Two racks drive a gripper's fingers, and this part guides them. Measure z from the motor's front face.

The motor has a 15.95 mm boss, 2 mm high, a 6 mm shaft and four M3 threads on a 26 mm circle at 45°. On the shaft sits a pinion, module 1 with 20 teeth, from z = 6.2 to 13.7. The racks lie on both sides of it, at z = 6 to 13.9 and 9 to 19 mm from the middle, and slide 25 mm in opposite directions. A flat cover closes them in at z = 14. The gripper's body below is 75 mm across and has M3 threads at (±16, ±27), x along the racks; the cover's screws pass through to them.

At worst a finger is pushed with 160 N, 54 mm above its rack's middle. The racks are steel and move every couple of minutes. 50 a year.

The push on a finger tips its rack with 160 × 0.054 = 8.6 Nm. Over a rack about 38 mm long, its ends press on floor and cover with 230 N or more. The guide therefore needs a hard sliding face: 6061-T6 with 40 µm of hard anodising, which is light and stands the steel racks.

The disc, 75 mm across and 14 mm thick, is turned, with a 16 mm bore for the motor's boss. A milled pocket in the middle, 32 mm long and 36 mm wide, makes room for the pinion. The channels are milled straight across and left open at both ends, so a cutter runs through and dirt can get out. They are 10.2 mm wide and 8.1 mm deep, which gives the racks 0.1 mm of play on each side. These sizes hold after anodising, which grows about 20 µm out of each face: the bore and the channels are cut 0.04 mm wider, or the bore would close to 15.96 mm and barely pass the boss.

The floor is 5.9 mm thick. The motor's screws are countersunk into it and lie just under the surface, because the racks slide over them. Four plain 3.4 mm holes let the cover's screws clamp cover, guide and body in one go.

CAD program (CadQuery, mm):

```python
"""Gripper guide. The motor's front face lies at z = 84 here."""

import cadquery as cq


LEAD_IN = 0.5
GRIP_D = 75
GUIDE_Z = 84
GUIDE_T = 14
GRIP_MOTOR_CIRCLE = 26
MODULE = 1
TEETH = 20
RACK_H = 7.9
RACK_BACK = 19
RACK_PLAY = 0.1
COVER_SCREW = (16, 27)
RACK_Z, COVER_Z = GUIDE_Z + GUIDE_T - RACK_H - RACK_PLAY, GUIDE_Z + GUIDE_T
RACK_FLOOR = RACK_Z - RACK_PLAY
CLEAR = {2.5: 2.9, 3: 3.4, 4: 4.5, 5: 5.5, 6: 6.6, 8: 9, 10: 11}
SUNK_HEAD, FLUSH = 2.24, 0.05  # ISO 10642: the head is 2.24 d across, and lies just under the face


def guide_outline():
    return (
        cq.Workplane("XY", origin=(0, 0, GUIDE_Z))
        .circle(GRIP_D / 2)
        .circle(16 / 2)
        .extrude(GUIDE_T)
        .edges("%CIRCLE")
        .edges(cq.selectors.RadiusNthSelector(-1))
        .chamfer(0.3)
        .faces("<Z")
        .edges(cq.selectors.RadiusNthSelector(0))
        .chamfer(LEAD_IN)
    )


def guide_channels():
    """Two channels for the racks, and the pinion's room between them."""
    inner = MODULE * (TEETH / 2 - 1)
    floor = cq.Workplane("XY", origin=(0, 0, RACK_FLOOR))
    channels = (
        floor.pushPoints([(0, side * (inner + RACK_BACK) / 2) for side in (1, -1)])
        .rect(2 * GRIP_D, RACK_BACK - inner + 2 * RACK_PLAY)
        .extrude(GUIDE_T)
    )
    room = (
        cq.Workplane("XY", origin=(0, 0, RACK_FLOOR))
        .rect(GRIP_MOTOR_CIRCLE + 6, 2 * RACK_BACK - 2)
        .extrude(GUIDE_T)
    )
    return channels.union(room)


result = (
    guide_outline()
    .cut(guide_channels())
    .copyWorkplane(cq.Workplane("XY", origin=(0, 0, COVER_Z)))
    .rect(2 * COVER_SCREW[0], 2 * COVER_SCREW[1], forConstruction=True)
    .vertices()
    .hole(CLEAR[3])
    .copyWorkplane(cq.Workplane("XY", origin=(0, 0, RACK_FLOOR)))
    .polarArray(GRIP_MOTOR_CIRCLE / 2, 45, 360, 4)
    .cskHole(CLEAR[3], SUNK_HEAD * 3 + 2 * FLUSH, 90)
)
```
